A 1 MHz coil at 2.3 kV peak would disturb the electronics around it and could be touched during service. It needs an earthed cover. 500 a year.

Positions from the cover's centre, on a flat earthed deck:

- Coil: 57 across, 100 high, axis 14 to the rear and 22 to the right. Keep 10 mm from its winding, which ends at height 92.
- Circuit board: 118 long, 46 wide, centred 32 to the left. Cables up to 5 thick leave it to front and rear, within 50 of the deck.
- Two insulated leadthroughs, 12 across, enter from the right at heights 34 and 62, 16 to the front. They reach to 57 from the centre.
- Deck: M3 nuts, 73 to front and rear.
- Free room: 110 to the rear, 85 to the front, 68 to the left, 65 to the right (to the leadthroughs' hexagons), 180 up.
- Coil and driver give off up to 31 W. A fan moves air from front to rear or back.

A thin conducting lid is enough. At 1 MHz current runs in about 0.11 mm of this alloy, so 1 mm aluminium shields well. It is laser-cut and bent, with no tooling.

The box is 126 × 126 × 105 mm. The board fits with 3 mm at each end. The winding keeps 11.5 mm from the right wall and 12 mm from the top.

The front and rear walls end in 18 mm lips on the deck, bent before the walls. One M3 screw in each holds and earths the box, so two screws free it.

The right wall has a slot 22 mm wide and 74 mm high, open at the deck, which clears the leadthroughs by 5 mm on each side. Gates 11 mm wide and 55 mm high in the front and rear walls let the board's cables out, laid one above another. Gates of 26 mm would take them side by side, but would also let a finger in: the winding, at up to 2.3 kV, would lie only 35 mm behind the rear one. An 11 mm gate stops a 12 mm test finger at its tip, which tapers over 20 mm. The winding is 40 mm from this gate, so at least 20 mm of air is left.

Two neighbours must suit the gates. The pair of leads routed through the front wall 23 mm to the left would miss its gate, so the wiring's designer is asked to move it 9 mm further left and 10 mm down, below the control cable. A fingertip can still touch the board's two high-voltage solder joints, 10 mm behind the rear gate, so the board's designer is asked to seal them in silicone.

Beside the gates, each of these walls has 32 slots of 31 × 2.2 mm in line with the coil, so the fan's air passes over it.

CAD program (build123d, mm):

```python
"""RF box, drawn upside down: its top lies on z = 0 and its walls end on the deck at z = 105.

x looks to the right and y to the front, from the cover's centre. The places below are in the instrument's coordinates.
"""

from build123d import *

FWD = (1, 0, 0)
RIGHT = (0, 1, 0)
LEFT = (0, -1, 0)
UP = (0, 0, 1)
DOWN = (0, 0, -1)
BELOW = (Align.CENTER, Align.CENTER, Align.MAX)
CUT = Mode.SUBTRACT
AXIS_Y, AXIS_Z = 60, 303  # the ion axis


def at(point, way=UP, x_dir=None):
    """A place whose z axis looks along way."""
    return Plane(point, x_dir=x_dir or (RIGHT if way[0] else FWD), z_dir=way).location


def ax(x, y=0, z=0):
    """A point, with y and z counted from the ion axis."""
    return (x, AXIS_Y + y, AXIS_Z + z)


SKIN = 1
DECK_T = 2
DECK_Z = 255
VENT_L = 31
VENT_W = 2.2
VENT_PITCH = 4.9
VENT_COLUMNS = 36
LIP = 18
MAN_W = 144
QUAD_X = -40
DETECTOR_X = -162
HV_PORTS = [at(ax(x, -MAN_W / 2, z), LEFT) for x, z in ((QUAD_X, -14), (QUAD_X, 14), (DETECTOR_X, 27))]  # each RF phase, multiplier
STANDOFF_L = 10
RF_X = -56
BOARD_Z = DECK_Z - DECK_T + STANDOFF_L
RF_BOARD = at((RF_X, -115, BOARD_Z))
RF_BOX_SIZE = (126, 126, 105)
RF_BOX = at((RF_X, -83, DECK_Z + RF_BOX_SIZE[2]), DOWN, RIGHT)
BOX_SCREWS = [at((RF_X + s * 73, -83, DECK_Z + SKIN)) for s in (-1, 1)]
COIL = at((RF_X - 14, -61, DECK_Z))
FORMER_H = 100


def slab(w, h, r, low, high, centre=(0, 0), taper=0):
    with BuildPart() as p:
        with BuildSketch(Plane.XY.offset(low)), Locations(centre):
            RectangleRounded(w, h, r) if r else Rectangle(w, h)
        extrude(amount=high - low, taper=taper)
    return p.part


def within(place, spots):
    """Spots of the product, as the piece at place sees them."""
    return Locations(*[place.inverse() * spot for spot in spots])


def holes(place, spots, d, depth=6):
    with within(place, spots):
        Cylinder(d / 2, depth, align=BELOW, mode=CUT)


def folded(line, t, width, radius):
    """A strip along x, bent to a middle line of (y, z)."""
    with BuildPart() as p:
        with BuildLine(Plane.YZ.offset(-width / 2)) as path:
            FilletPolyline(*line, radius=radius + t / 2)
        with BuildSketch(Plane((0, *line[0]), x_dir=FWD, z_dir=Vector(0, *line[1]) - Vector(0, *line[0]))):
            Rectangle(width, t)
        sweep(path=path.line)
    return p.part


def tray(w, h, t, walls, lip=0):
    """A sheet pan on z = 0. walls: flange heights at +x, +y, -x, -y; those at y may have a lip."""
    east, north, west, south = (3 * t * bool(wall) for wall in walls)
    flat_w, flat_h, x, y = w - east - west, h - north - south, (west - east) / 2, (south - north) / 2
    with BuildPart() as p:
        add(slab(flat_w, flat_h, 0, 0, t, (x, y)))
        for k, (high, edge) in enumerate(zip(walls, ((w / 2, y), (x, h / 2), (-w / 2, y), (x, -h / 2)))):
            if high:
                top = [(-t / 2, high - t / 2), (lip, high - t / 2)] if lip and k % 2 else [(-t / 2, high)]
                add(Pos(*edge) * Rot(Z=90 * k - 90) * folded([(-3 * t, t / 2), (-t / 2, t / 2), *top], t, flat_w if k % 2 else flat_h, t))
    return p.part


def vents(columns, rows):
    with BuildPart() as p:
        with BuildSketch(), GridLocations(VENT_COLUMNS, VENT_PITCH, columns, rows):
            SlotOverall(VENT_L, VENT_W)
        extrude(amount=2 * SKIN, both=True)
    return p.part


w, h, depth = RF_BOX_SIZE
with BuildPart() as p:
    add(tray(w, h, SKIN, (depth,) * 4, LIP))
    holes(RF_BOX, BOX_SCREWS, 3.4)
    with within(RF_BOX, HV_PORTS[:1]):
        add(slab(22, 80, 5, 0, 12), mode=CUT)
    with within(RF_BOX, [at((RF_X + s * w / 2, COIL.position.Y, DECK_Z + FORMER_H / 2), FWD) for s in (-1, 1)]):
        add(vents(2, 16), mode=CUT)  # the rear fan draws air over the coil
    with within(RF_BOX, [at((RF_X, RF_BOARD.position.Y, DECK_Z), FWD)]):  # cable gates
        add(slab(11, 110, 5, -w, w), mode=CUT)  # too narrow for a 12 mm test finger

result = p.part
```
